Sixty of these panels a year close the sides of a small carrier's nose against splashes. Heights are from the ground, and y is from the vehicle's middle, negative forward. M5 threads wait in the frame at y -720 and -360, at heights 193 and 562, each up to 0.3 mm out of place. The front panel's inner face is at y -867 and slopes back at 45 degrees above 500 and below 240; between these slopes a cheek plate passes in front of this panel's edge, with its back at y -859.5. Deck brackets begin at height 576, the floor's underside is at 170, and the next side panel's front flange lies at y -307 to -304 and ends 0.5 mm outside this panel's outer face. A suspension arm passes through, sweeping y -607 to -511 and heights 219 to 293, as does a 14 mm steering rod near y -656. The arm is already fitted when the panel goes on sideways, and its outer end is 91 mm high, from 198 to 289 with the arm level, and 82 mm wide. No wheel carries the arm yet, so its spring holds it at the bottom of its travel, with that end 32 mm lower.

Nothing here needs a fold, so the panel is a flat piece of 3 mm 5052 aluminium, laser cut and powder coated. Its front edge follows the slopes of the front panel and stays 9 mm behind that panel's upright face, which leaves 1.5 mm to the cheek plate. The top edge, at 575, passes 1 mm under the deck brackets.

One window serves both arm and rod. It is 197 mm long, from y -682 to -485, which leaves about 18 mm in front of the rod. Its height comes from assembly: the arm's outer end is 91 mm high, so I make the window 94 and the panel goes over it with the arm in place. The arm hangs then, and its end reaches from 166 to 257, so the panel is held 39 mm low, with its window from 165 to 259, until it has passed that end, and then lifted to its screws. In use this leaves 15 mm below the arm and 5 mm above it at the ends of its travel.

Four 6.5 mm holes let each M5 screw float 0.75 mm, more than the threads' error. The edges of outline and window are broken by 0.3 mm.

CAD program (CadQuery, mm):

```python
"""Nose panel."""

import cadquery as cq

FLOAT_HOLE = 6.5
SKIN, SKIN_R = 3, 4
EDGE_BREAK = 0.3
DECK_Z = 585
FACE_Y = -870
FACE_Z = 370
FACE_H = 261
ARM_WINDOW_Y, ARM_WINDOW_Z = (-682, -485), (204, 298)
TUBE = 40
LUG_T = 6
FLOOR_Z = 170
NOSE_Y = -780
SHOULDER_Y = -300
SILL_Z, RAIL_Z = FLOOR_Z + SKIN + TUBE / 2, DECK_Z - SKIN - TUBE / 2
NOSE_MID_Y = (NOSE_Y + SHOULDER_Y) / 2
PANEL_TOP = DECK_Z - SKIN - LUG_T - 1
NOSE_SCREWS = (-180, 180)

FACE_TOP, FACE_BOTTOM = FACE_Z + FACE_H / 2, FACE_Z - FACE_H / 2
NOSE_PANEL_SCREWS = [(NOSE_MID_Y + y, z) for y in NOSE_SCREWS for z in (SILL_Z, RAIL_Z)]


def make_nose_panel(edge_break=EDGE_BREAK):
    """Side of the nose, with the window for wishbone and tie rod. x is the vehicle's y, and y the height from the ground."""
    front, tip = FACE_Y + 12, FACE_Y + 5
    (y0, y1), (z0, z1) = ARM_WINDOW_Y, ARM_WINDOW_Z
    panel = (
        cq.Workplane("XY")
        .polyline([
            (SHOULDER_Y - SKIN_R, FLOOR_Z),
            (SHOULDER_Y - SKIN_R, PANEL_TOP),
            (tip + PANEL_TOP - FACE_TOP, PANEL_TOP),
            (front, FACE_TOP + front - tip),
            (front, FACE_BOTTOM - front + tip),
            (tip + FACE_BOTTOM - FLOOR_Z, FLOOR_Z),
        ])
        .close()
        .extrude(-SKIN)
    )
    window = (
        cq.Workplane("XY")
        .center((y0 + y1) / 2, (z0 + z1) / 2)
        .rect(y1 - y0, z1 - z0)
        .extrude(-SKIN)
        .edges("|Z")
        .fillet(6)
    )
    panel = panel.cut(window)
    # Round holes stay square for their screws, so they are drilled after the edge break.
    if edge_break:
        panel = panel.faces("|Z").edges().chamfer(edge_break)
    return cq.Workplane("XY").add(panel.val()).pushPoints(NOSE_PANEL_SCREWS).hole(FLOAT_HOLE)


result = make_nose_panel()
```
